- Hand knob that locks the tilt of a stage light. One sits at each side, and users work it in the dark, sometimes with gloves.
- It turns a standard M8 × 35 hexagon bolt, whose head is 13 mm across flats and 5.3 mm high.
- Datum: the outer face of a painted steel strap with an 8.6 mm hole, on which the knob bears. The bolt's nut lies 13.5 to 20 mm behind that face.
- Room: up to 44 mm out from the strap.
- Torque: 1.5 N·m by hand, which clamps with about 940 N.
- Needed: 40,000 a year.

A gloved hand has to give 1.5 N·m, so the knob is a T-handle, 52 mm long and 18 mm thick. That asks about 30 N at each end. It stands 28 mm off the strap.

It is PA6 with 30% glass, moulded straight over the bolt. The hexagon head carries the torque, with no pressing or gluing afterwards. The head is sunk 11.5 mm from the bearing face, which leaves 23.5 mm of bolt. That passes right through the nut, with 3.5 mm to spare.

A solid handle this thick would sink and cool slowly. Seven grooves, 2 mm wide at a 6 mm pitch, core it from the front, and a pocket at each end cores it from behind. The grooves also give grip. Over the bolt head they stop 1 mm short of the steel.

The 16 mm stem leaves only about 0.7 mm of nylon over four corners of the head. That is the spot to watch in a torque test.

The model, in FreeCAD:

```python
"""Knob."""

import math

import FreeCAD as App
import Part
from FreeCAD import Vector


def tan(degrees):
    return math.tan(math.radians(degrees))


NUT_AF = 13
STEM_D, GRIP_D, GRIP_L, GRIP_Z, GROOVES, GROOVE_PITCH, GROOVE_W = 16, 18, 52, 19, 7, 6, 2
BOLT_L, BOLT_SUNK = 35, 11.5
SIDES = (-1, 1)


def rounded_rectangle(x, y, z, w, l, r):
    dx, dy = w / 2 - r, l / 2 - r
    centres = [(x + dx, y + dy), (x - dx, y + dy), (x - dx, y - dy), (x + dx, y - dy)]
    arcs = [
        Part.makeCircle(r, Vector(cx, cy, z), Vector(0, 0, 1), 90 * k, 90 * (k + 1))
        for k, (cx, cy) in enumerate(centres)
    ]
    edges = []
    for arc, following in zip(arcs, arcs[1:] + arcs[:1]):
        start = arc.valueAt(arc.LastParameter)
        end = following.valueAt(following.FirstParameter)
        edges += [arc, Part.makeLine(start, end)]
    return Part.Wire(edges)


def drafted(x, y, w, l, r, z0, z1, lean):
    """A block of w x l with round corners at z0, which widens toward z1 by lean degrees a side."""
    more = abs(z1 - z0) * tan(lean)
    narrow = rounded_rectangle(x, y, z0, w, l, r)
    wide = rounded_rectangle(x, y, z1, w + 2 * more, l + 2 * more, r + more)
    return Part.makeLoft([narrow, wide], True, True)


def knob_outside():
    """A T-handle on its stem. The grooves run deep between side walls, to core it out."""
    r = GRIP_D / 2
    straight = GRIP_L / 2 - r
    diagonal = r * math.sqrt(0.5)
    left, right = Vector(-GRIP_L / 2, 0, GRIP_Z), Vector(GRIP_L / 2, 0, GRIP_Z)
    left_side, right_side = Vector(-straight, -r, GRIP_Z), Vector(straight, -r, GRIP_Z)
    profile = Part.Wire([
        Part.Arc(left, Vector(-straight - diagonal, -diagonal, GRIP_Z), left_side).toShape(),
        Part.makeLine(left_side, right_side),
        Part.Arc(right_side, Vector(straight + diagonal, -diagonal, GRIP_Z), right).toShape(),
        Part.makeLine(right, left),
    ])
    grip = Part.Face(profile).revolve(Vector(0, 0, GRIP_Z), Vector(1, 0, 0), 360)
    knob = grip.fuse(Part.makeCone(STEM_D / 2, STEM_D / 2 + GRIP_Z * tan(0.7), GRIP_Z))
    for x in (GROOVE_PITCH * (k - (GROOVES - 1) / 2) for k in range(GROOVES)):
        knob = knob.cut(drafted(x, 0, GROOVE_W, GRIP_D + 2, 0.5, GRIP_Z + 2.5, GRIP_Z + GRIP_D, 0.7))
        knob = knob.cut(drafted(x, 0, GROOVE_W - 0.3, GRIP_D - 6, 0.5, GRIP_Z - (4.5 if abs(x) > STEM_D / 2 else 1.2), GRIP_Z + 3, 0.7))
    for side in SIDES:  # each end is cored from behind
        knob = knob.cut(drafted(side * (GRIP_L / 2 - 4), 0, 1.5, 7, 0.5, GRIP_Z + 3.5, 0, 0.7))
    return knob


def hexagon(across_flats, z, height):
    across_corners = across_flats / math.cos(math.radians(30))
    corners = [
        Vector(
            across_corners / 2 * math.cos(math.radians(60 * k)),
            across_corners / 2 * math.sin(math.radians(60 * k)),
            z,
        )
        for k in range(6)
    ]
    prism = Part.Face(Part.makePolygon(corners + corners[:1])).extrude(Vector(0, 0, height))
    blank = Part.makeCylinder(0.58 * across_flats, height, Vector(0, 0, z))
    rims = [edge for edge in blank.Edges if isinstance(edge.Curve, Part.Circle)]
    blank = blank.makeChamfer(0.06 * across_flats, rims)
    blank.rotate(Vector(0, 0, 0), Vector(0, 0, 1), 30)  # puts the seam over a flat
    return blank.common(prism)


def make_knob_bolt():
    return hexagon(NUT_AF, 0, 5.3).fuse(Part.makeCylinder(4, BOLT_L, Vector(0, 0, -BOLT_L)))


result = knob_outside().cut(make_knob_bolt().translated(Vector(0, 0, BOLT_SUNK)))
Part.show(result)
```
